Floor for cargo and electronics in a helicopter's nose; three a year. Points are x/y: right of centre, forward of the rotor axis.
- Below: two beams, x ±134 to ±194, ending at y 1143. M5 screws at ±171/410, 640, 800.
- Above: two angle rails to y 1372, M5 at ±143/960, 1100 (into the beams), 1220, 1360.
- Nose foot below: M5 at 0/1245, 1279.
- Cargo: 80 kg on 400 x 300 mm around y 545, tripled on landing. M8 eyes at ±171/355, 705, with loose nuts under the beams' top flanges, put on before the body's shells.
- Units, M4 from above: 105/1315, 19/1149, -19/1315, -105/1149, -2/993, -108/917, -32/880, -108/844, 107/1108, 71/1072, 103/998, 57/912.
- Steel weight, 3.7 kg: M6 at ±80/1351.
- Circuit board, M3: x -110, -30, 50; y 1030, 1120.
- Leads pass down at 65/790 and 0/1308.
- The underside can't be reached once the body's shells are on. The body narrows forward of y 1140.

This is a flat sheet with many holes, so I laser-cut it from 3 mm 6061-T6 and anodise it. It is 390 mm wide, covering both beams, and runs from y 340 to 1372. The front corners taper to 308 mm to follow the body.

The load spans 268 mm between the beams. A soft 785 N load over 400 mm of length bends the sheet with 26 Nm at mid-span. The weakest line runs through the lightening holes at x ±65: 20 Nm on 285 mm³ is 70 MPa, or about 210 MPa in a hard landing. That is close enough to yield that I don't go thinner.

Eight 70 mm holes lighten the cargo area, and one of them passes the lead at 65/790. A 14 mm hole passes the other.

Once the body's shells are on, nobody can hold a nut underneath, so the holes for the units, the weight and the rails' front screws are sized for clinch nuts, and the board's for pressed standoffs. Units, weight and board then unscrew from above.

CAD program (build123d, mm):

```python
"""Cargo floor."""

from build123d import *

Z = Vector(0, 0, 1)
UP = (Align.CENTER, Align.CENTER, Align.MIN)
SIDES = (1, -1)
CLEAR = {3: 3.4, 4: 4.5, 5: 5.5, 6: 6.6, 8: 9, 10: 11}
CLAMP_X = 171
FLOOR_T = 3
FLOOR_SCREWS = (410, 640, 800)
TIE_DOWNS = (355, 705)
FLOOR_HOLES, CAMERA_HOLE = [(x, y) for x in (-65, 65) for y in range(430, 791, 120)], (0, 1308)
FLOOR = [(195, 340, 10), (195, 1140, 60), (154, 1372, 6)]  # right half
RAIL_Y = 1160
RAIL_SCREW_X = 143
RAIL_SCREWS = (-200, -60, 60, 200)
TRIM_Y = 1351
TRIM_SCREWS = (-80, 80)
NOSE_FOOT_Y = 1262
NOSE_FOOT_TOP = (-17, 17)
BOARD_AT = (-30, 1075)
BOARD_HOLES = [(x, y) for x in (-80, 0, 80) for y in (-45, 45)]
AVIONICS = {  # x, y on the floor, width, length, height
    "Main battery": (62, 1232, 110, 190, 135), "Backup battery": (-62, 1232, 110, 190, 135), "Flight computer": (-55, 955, 130, 100, 45),
    "Data radio": (-70, 862, 100, 60, 30), "Inertial unit": (89, 1090, 60, 60, 40), "Regulator": (80, 955, 70, 110, 40)}


def rounded(corners, inset=0):
    """A flat outline through corners (u, v) or (u, v, radius), drawn in by inset."""
    with BuildSketch(mode=Mode.PRIVATE) as outline:
        Polygon(*[c[:2] for c in corners], align=None)
        for u, v, *radius in corners:
            if radius and radius[0]:
                fillet(outline.vertices().sort_by_distance((u, v, 0))[0], radius[0])
        if inset:
            offset(amount=-inset, kind=Kind.INTERSECTION)
    face = outline.sketch.face()
    return face if face.normal_at().Z > 0 else -face


def place(origin, z, x=None):
    return Plane(origin, x_dir=x, z_dir=z).location


def drill(mouths, way, d, depth, lead_in=0):
    with Locations(*[place(mouth, way) for mouth in mouths]):
        Cylinder(d / 2, depth, align=UP, mode=Mode.SUBTRACT)
        if lead_in:
            Cone(d / 2 + lead_in, d / 2, lead_in, align=UP, mode=Mode.SUBTRACT)


def plate(corners, z0, z1, mode=Mode.ADD):
    add(Solid.extrude(Pos(0, 0, z0) * rounded(corners), Z * (z1 - z0)), mode=mode)


def both_sides(half):
    """A right half outline and its mirror image."""
    return [*half, *((-x, *rest) for x, *rest in half[::-1])]


def beam_nuts():
    return [(CLAMP_X, y) for y in FLOOR_SCREWS] + [(RAIL_SCREW_X, RAIL_Y + u) for u in RAIL_SCREWS[:2]]


def unit_screws(name):
    x, y, w, length, _ = AVIONICS[name]
    return [(x + s * (w / 2 - 12), y + s * (length / 2 - 12)) for s in SIDES]


def floor_nuts():
    return [p for name in AVIONICS for p in unit_screws(name)]


def rail_nuts():
    return [(s * RAIL_SCREW_X, RAIL_Y + u) for u in RAIL_SCREWS[2:] for s in SIDES]


with BuildPart() as floor:
    plate(both_sides(FLOOR), 0, FLOOR_T)
    drill([(s * x, y, 0) for x, y in beam_nuts() for s in SIDES] + [(0, NOSE_FOOT_Y + u, 0) for u in NOSE_FOOT_TOP], Z, CLEAR[5], FLOOR_T)
    drill([(*p, 0) for p in rail_nuts()], Z, 6.4, FLOOR_T)
    drill([(x, TRIM_Y, 0) for x in TRIM_SCREWS], Z, 8.7, FLOOR_T)
    drill([(s * CLAMP_X, y, 0) for y in TIE_DOWNS for s in SIDES], Z, CLEAR[8], FLOOR_T)
    drill([(*p, 0) for p in floor_nuts()], Z, 5.4, FLOOR_T)
    drill([(BOARD_AT[0] + x, BOARD_AT[1] + y, 0) for x, y in BOARD_HOLES], Z, 4.2, FLOOR_T)
    drill([(*p, 0) for p in FLOOR_HOLES], Z, 70, FLOOR_T)
    drill([(*CAMERA_HOLE, 0)], Z, 14, FLOOR_T)

result = floor.part
```
